Needed: 6,000 tyres a year, two for each 16 kg mower that climbs wet grass banks at up to 0.5 m/s.

The wheel is a disc and an inner rim screwed together. Measured from the wheel's centre plane, outboard positive:

- Seat: a drum of about 121 mm radius, from −29.5 to +29.4 mm.
- Side flanges: inboard 131 mm radius at −29.5; outboard 123 mm radius from +29.4 to +32.
- The two halves leave a 3 mm slit between +13 and +16. Its outboard wall is only the end of the disc's drum, in to 118.7 mm radius; its inboard wall, the rim's web, goes on to 104 mm.
- Eight bosses on the disc, 8.7 mm across between +13 and +16, meet that web on a 112 mm radius.
- Rolling radius: 145 mm. A mudguard begins at 148 mm.
- Load: about 90 N on the ground and 15 Nm of drive, both ways.
- Mud, sun and frost; no air pressure.

A band held by friction alone could creep round the drum under 15 Nm, so the tyre gets a bead that reaches into the slit. It is 3.4 mm thick, so closing the wheel squeezes it by 0.4 mm under the end of the disc's drum, in a ring about 2 mm wide. Eight holes in it fit the bosses, and each boss pushes with only 15 / 0.112 / 8 = 17 N.

The tyre is natural rubber, pressed between two side plates and a ring of tread segments that draw outward. Five rows of 36 blocks are staggered, so some edge is always biting. The middle blocks stand about 5 mm over the casing and have flanks sloped at 20°, which lets the segments leave and mud fall out.

With no air inside, the casing is thick. Thirty-six pockets cored from the inboard side take out rubber, and the rim's flange covers their mouths. With their outer side at 131 mm radius, where the flange ends, it wouldn't lap them, and the moulding's scatter could let mud in. So their outer side is at 129 mm, which gives 2 mm of cover. That leaves them 3.5 mm from inner to outer side, too little for two corners of 2 mm radius, so the corners have 1.5 mm.

The model, in FreeCAD:

```python
"""Rear tyre."""

import math
import FreeCAD as App
import Part
from FreeCAD import Vector

SIDES = (-1, 1)  # inboard, outboard
BOSS = 8.6
REAR_R = 145


def polar(radius, count, start=0, centre=(0, 0)):
    turns = [math.radians(start + 360 * k / count) for k in range(count)]
    return [(centre[0] + radius * math.cos(t), centre[1] + radius * math.sin(t)) for t in turns]


DISC_R, DISC_FACE, DRUM_R, RIM_SPLIT = 123, 32, 121, 13
MARKS = polar(112, 8, 1)
REAR_BLOCKS = 36


def rect(u0, u1, v0, v1, r=0):
    return [(u0, v0, r), (u1, v0, r), (u1, v1, r), (u0, v1, r)]


def rounded(points, at=0):
    """Each corner as one point, or as the start, middle and end of its arc."""
    spots = [Vector(p[0], p[1], at) for p in points]
    corners = []
    for k, (tip, point) in enumerate(zip(spots, points)):
        radius = point[2] if len(point) > 2 else 0
        if not radius:
            corners.append([tip])
            continue
        a = (tip - spots[k - 1]).normalize()
        b = (spots[(k + 1) % len(spots)] - tip).normalize()
        half = a.getAngle(b) / 2
        reach = radius * math.tan(half)
        middle = tip + (b - a).normalize() * (radius / math.cos(half) - radius)
        corners.append([tip - a * reach, middle, tip + b * reach])
    return corners


def outline(points, at=0):
    """A wire through corners (u, v) or (u, v, radius), at a height over XY."""
    corners, edges = rounded(points, at), []
    for corner, following in zip(corners, corners[1:] + corners[:1]):
        if len(corner) == 3:
            edges.append(Part.Arc(*corner).toShape())
        edges.append(Part.LineSegment(corner[-1], following[0]).toShape())
    return Part.Wire(edges)


def section(points):
    """The face of a round piece: corners (radius, z), to revolve about z."""
    return Part.Face(outline(points).rotated(Vector(0, 0, 0), Vector(1, 0, 0), 90))


def prism(points, way):
    return Part.Face(Part.makePolygon(points + points[:1])).extrude(way)


def around(shape, count, start=0):
    return [shape.rotated(Vector(0, 0, 0), Vector(0, 0, 1), start + 360 * k / count) for k in range(count)]


def tread(rows, count, taper=0):
    """Staggered blocks. Each row is its side view (radius, z), its length and its phase in pitches."""
    blocks = []
    for profile, length, phase in rows:
        block = prism([Vector(u, -length / 2, z) for u, z in profile], Vector(0, length, 0))
        crest = max(u for u, _ in profile)
        if taper:
            slope = math.tan(math.radians(taper))
            foot, top = length / 2 + 11 * slope, length / 2 - 5 * slope
            plan = [Vector(crest - 15, -foot, -40), Vector(crest + 1, -top, -40),
                    Vector(crest + 1, top, -40), Vector(crest - 15, foot, -40)]
            block = block.common(prism(plan, Vector(0, 0, 80)))
        blocks += around(block, count, phase * 360 / count)
    return blocks


r = REAR_R - 0.1
casing = [(DRUM_R + 0.35, -29.5), (r - 7.5, -29.5, 4), (r - 3.6, 0, 200), (r - 6.4, 30.5, 9), (DISC_R + 0.3, 31.2, 0.8),
          (DISC_R + 0.3, DISC_FACE - 2.6), (DRUM_R + 0.35, DISC_FACE - 2.6),
          (DRUM_R, RIM_SPLIT + 3.4), (105, RIM_SPLIT + 3.4), (105, RIM_SPLIT), (DRUM_R - 0.25, RIM_SPLIT)]  # disc and rim clamp the bead
rows = [([(r - 7, -4.5), (r, -4), (r, 4), (r - 7, 4.5)], 9.5, 0)]
for side in SIDES:
    rows.append(([(r - 8, side * 8), (r - 0.1, side * 8.5), (r - 0.7, side * 16.5), (r - 8, side * 17)], 10, 0.5))
rows.append(([(r - 9, 20), (r - 1, 20.5), (r - 2.4, 28), (r - 6, 31.4), (r - 13.5, 31.6), (r - 14, 28)], 9, 0))
rows.append(([(r - 9, -20), (r - 1, -20.5), (r - 2.4, -27), (r - 6, -29.4), (r - 10, -29.4)], 9, 0))

tyre = section(casing).revolve(Vector(0, 0, 0), Vector(0, 0, 1), 360)
tyre = tyre.fuse(tread(rows[:3], REAR_BLOCKS, 20) + tread(rows[3:], REAR_BLOCKS)).removeSplitter()  # the middle blocks have sloping flanks

notch = Part.makeBox(6.8, 4.8, 2.4, Vector(r - 13.8, -2.4, 30.6))
cuts = around(notch, REAR_BLOCKS)  # a notch in each outer shoulder block
for z, phase in ((0, 0), (-12.5, 0.5), (12.5, 0.5)):  # a dimple in each middle block
    # drawn along +y, with flanks at 45 degrees
    dimple = Part.makeWedge(-1.7, r - 1.3, z - 1.3, z - 3, -3.4,
                            1.7, r + 0.4, z + 1.3, z + 3, 3.4)
    cuts += around(dimple, REAR_BLOCKS, phase * 360 / REAR_BLOCKS - 90)

inset = (25 + 29.5) * math.tan(math.radians(0.6))
pocket = Part.makeLoft([
    outline(rect(125.5, 129, -6, 6, 1.5), -29.5),  # the rim's flange laps its mouth by 2 mm
    outline(rect(125.5 + inset, 129 - inset, -6 + inset, 6 - inset, 1.5 - inset), 25),
], True, True)
cuts += around(pocket, REAR_BLOCKS)
cuts += [Part.makeCylinder((BOSS + 0.3) / 2, 4, Vector(x, y, RIM_SPLIT)) for x, y in MARKS]  # the disc's bosses drive the bead

result = tyre.cut(cuts).removeSplitter()
Part.show(result)
```
